Two parallel axles, 140 mm apart, and their drive are mounted on each side wall of a robotic mower's chassis; one part must serve left and right, where the motor sits at opposite ends, and 8,000 are needed a year. In mm from the wall's outer face, midway between the axles, z outward, it holds 28×7 bearings at x ±70, z 3 to 10; a 42 square gearbox (pilot 25, four M4 on a 31 square) with its face at z −6 in a 43 square opening; and a 20 mm idler roller, bore 5, from z 12, about 8.5 above the axle line, which must take up 5 mm of slack in a 385 mm belt. M4 bosses, 9 across, reach z 9.5 at (±36,−5) and (±103,±14); a 188×48 cover, whose outer bearings must line up, closes over it on foam 3 thick, as on the wall, squeezed to 2; loads are 6 N m at the gearbox and about 225 N at a bearing.

The plate joins gearbox, bearings and belt, so their positions all come from one piece. It is moulded in PA6-GF30, 224 × 52 mm and 3 mm thick. Both ends carry the full gearbox pattern, so the same part fits either side.

At 6 N m each gearbox screw takes 6,000 / 21.9 / 4 = 68 N. Bosses 8 mm deep reach through the chassis opening to meet the gearbox.

Moulded bores are not true enough for bearings. The seats (28.03 mm) and pilots (25.02 mm) are finished in one holding, together with two dowel holes that line up the cover.

The idler's nut slides in a channel behind a slot with about 8 mm of travel each way. The slot slants by only 16°, so just 0.28 of the belt's push acts along it.

Sleeves round the six screw bosses stand 2 mm proud and stop the foam at its right squeeze. A lip guides the cover on.

The part in build123d (millimetres):

```python
"""Side plate. z = 0 is the plate's back, 2 mm outward from the wall's outer face; y points up. stock: what the moulding leaves in the diameters that are bored and reamed."""

import math
from build123d import *

AXLE_X = 70
COLLAR_L = 14
BEARING_D = 28
BEARING_W = 7
SEAT_D = BEARING_D + 0.03
BELT_L = 385
BELT_PITCH = 5
BELT_BACK = 1.7
PITCH_LINE = 0.57
PULLEY_TEETH = 20
PULLEY_R = round(PULLEY_TEETH * BELT_PITCH / 2 / math.pi - PITCH_LINE, 2)
IDLER_D = 20
IDLER_W = 10
IDLER_TRAVEL = 8
IDLER_SLANT = 16
IDLER_SLOT = 5.4
IDLER_WEB = 3.5
NUT_CHANNEL = 8.3
TUB_Y = 94
SIDE_GAP = 2
PLATE_Y, PLATE_T, PLATE_L, PLATE_H, PLATE_R = TUB_Y + SIDE_GAP, 3, 224, 52, 6
SPIGOT_L = 8
GEARBOX_HOLES = 31
GEARBOX_PILOT = 25
PILOT_SEAT_D = GEARBOX_PILOT + 0.02
INNER_BEARING_Y = PLATE_Y + 1
COLLAR_Y = INNER_BEARING_Y + BEARING_W
BELT_Y = COLLAR_Y + COLLAR_L / 2
IDLER_Y, M5_WASHER_T = BELT_Y - IDLER_W / 2, 1
IDLER_BOSS = IDLER_Y - M5_WASHER_T - PLATE_Y
COVER_WALL = 2.5
COVER_L = 188
COVER_H = 48
COVER_R = 6
PLATE_SCREWS, COVER_EARS = [(-36, -5), (36, -5)], [(x, z) for x in (-103, 103) for z in (-14, 14)]
DOWELS = [(-102, 0), (102, 0)]
DOWEL_D = 4
DOWEL_BOSS_D = 9
DOWEL_TIGHT = DOWEL_D - 0.04
BOSS_Y = 103.5
BOSS_HOLE = 9.6
SLEEVE_D = 13
SEAT_T = 3.5


def tan(degrees):
    return math.tan(math.radians(degrees))


def profile(*points, plane=Plane.XZ):
    """A closed outline; a point with a third number is rounded to that radius."""
    with BuildSketch(plane) as sketch:
        with BuildLine():
            Polyline(*(p[:2] for p in points), close=True)
        make_face()
        for p in points:
            if len(p) > 2:
                fillet(sketch.vertices().sort_by_distance(p[:2])[0], p[2])
    return sketch.sketch


def rounded(length, width, radius, z=0, at=(0, 0)):
    with BuildSketch(Plane.XY.offset(z)) as sketch:
        with Locations(at):
            RectangleRounded(length, width, radius)
    return sketch.sketch


def turned(*points):
    """A round body about z, from its half section."""
    with BuildPart() as part:
        revolve(profile(*points), Axis.Z)
    return part.part


def peg(d, root, tip, draft=1.0):
    """A boss or a core pin of diameter d at its tip, which thickens toward its root."""
    return turned((0, root), (d / 2 + abs(tip - root) * tan(draft), root), (d / 2, tip), (0, tip))


def rib(length, thick, root, tip, draft=0.75):
    with BuildPart() as part:
        grow = 2 * abs(tip - root) * tan(draft)
        with BuildSketch(Plane.XY.offset(root)):
            Rectangle(length + grow, thick + grow)
        with BuildSketch(Plane.XY.offset(tip)):
            Rectangle(length, thick)
        loft(ruled=True)
    return part.part


def crossing(f, low, high):
    """Where f turns from negative to positive."""
    for _ in range(19):
        middle = (low + high) / 2
        low, high = (middle, high) if f(middle) < 0 else (low, middle)
    return low


def belt_run(height):
    """Slope and length of the belt's straight run from the idler, with its axis at that height, to a pulley."""
    across, apart = PULLEY_R + BELT_BACK + IDLER_D / 2, math.hypot(AXLE_X, height)
    return math.asin(across / apart) - math.atan2(height, AXLE_X), math.sqrt(apart ** 2 - across ** 2)


def belt_length(height):
    slope, run = belt_run(height)
    return PULLEY_TEETH * BELT_PITCH + 2 * AXLE_X + 2 * run + 2 * slope * (PULLEY_R + BELT_BACK + IDLER_D / 2)


IDLER_HEIGHT = round(crossing(lambda height: BELT_L - belt_length(height), 0, 20), 1)
IDLER_PLACE = Location((0, IDLER_HEIGHT, 0), (0, 0, IDLER_SLANT))


def idler_slot(width, radius, root, tip):
    """A body as long as the idler's travel and so wide at its tip, which thickens toward its root."""
    with BuildPart() as part:
        loft([rounded(2 * IDLER_TRAVEL + width + 1.5 + grow, width + grow, radius, z) for z, grow in ((root, 2 * abs(tip - root) * tan(0.75)), (tip, 0))], ruled=True)
    return IDLER_PLACE * part.part


def axle_lines():
    return Locations((-AXLE_X, 0), (AXLE_X, 0))


def boss_socket(low, high):
    """Room for a boss of the side wall, with a lead-in, and above it the hole for its screw."""
    r = BOSS_HOLE / 2
    return [turned((0, low), (r + 0.6, low), (r + 0.15, low + 0.5), (r, high), (0, high)), peg(4.4, high, high + SEAT_T)]


stock = 0

seat, boss_top, ring, boss = INNER_BEARING_Y - PLATE_Y, COLLAR_Y - PLATE_Y - 0.3, PILOT_SEAT_D / 2, BOSS_Y - PLATE_Y
b, left = SEAT_D / 2, stock / 2
lip_l, lip_h, lip_r = COVER_L - 2 * COVER_WALL - 0.5, COVER_H - 2 * COVER_WALL - 0.5, COVER_R - COVER_WALL - 0.2
with BuildPart() as plate:
    extrude(rounded(PLATE_L, PLATE_H, PLATE_R), PLATE_T)
    loft([rounded(lip_l - less, lip_h - less, lip_r, z) for z, less in ((PLATE_T, 0), (PLATE_T + 4, 0.2))], ruled=True)  # lip that guides the belt cover
    loft([rounded(lip_l - less, lip_h - less, lip_r - 1.5, z) for z, less in ((PLATE_T, 3.2), (PLATE_T + 4, 3))], ruled=True, mode=Mode.SUBTRACT)
    with axle_lines():
        add(peg(BEARING_D + 6, PLATE_T, boss_top))
        add(peg(BEARING_D + 4, 0, -SPIGOT_L))
        with PolarLocations(GEARBOX_HOLES / math.sqrt(2), 4, 45):
            add(peg(9, 0, -SPIGOT_L))
            add(Pos(-5.3, 0) * rib(3.6, 2.2, 0, 1 - SPIGOT_L))
            add(peg(4.3, -SPIGOT_L, PLATE_T), mode=Mode.SUBTRACT)
        add(turned((0, -SPIGOT_L), (ring + 0.5, -SPIGOT_L), (ring - left, 0.5 + left - SPIGOT_L), (ring - left, seat), (b - left, seat), (b - left, boss_top - 0.5 - left), (b + 0.5, boss_top), (0, boss_top)), mode=Mode.SUBTRACT)
    # the idler's boss; its nut slides in a channel on the back
    add(idler_slot(NUT_CHANNEL + 5, 4, PLATE_T, IDLER_BOSS))
    add(idler_slot(NUT_CHANNEL, 1.5, 0, IDLER_BOSS - IDLER_WEB), mode=Mode.SUBTRACT)
    add(idler_slot(IDLER_SLOT, 2.5, IDLER_BOSS - IDLER_WEB, IDLER_BOSS), mode=Mode.SUBTRACT)
    with Locations(*DOWELS):
        add([peg(DOWEL_BOSS_D, PLATE_T, PLATE_T + SIDE_GAP - 0.3), peg(DOWEL_BOSS_D, 0, 0.3 - SIDE_GAP)])
        Hole((DOWEL_TIGHT - stock) / 2)
    with Locations(*PLATE_SCREWS, *COVER_EARS):  # sleeves that set the gaskets' squeeze
        add(peg(SLEEVE_D, 0, -SIDE_GAP))
    with Locations(*PLATE_SCREWS):
        add(peg(SLEEVE_D, PLATE_T, boss + SEAT_T))
        add(boss_socket(-SIDE_GAP, boss), mode=Mode.SUBTRACT)
    with Locations(*COVER_EARS):
        add(peg(SLEEVE_D, PLATE_T, PLATE_T + SIDE_GAP))
        add(boss_socket(-SIDE_GAP, PLATE_T + SIDE_GAP), mode=Mode.SUBTRACT)

result = plate.part
```
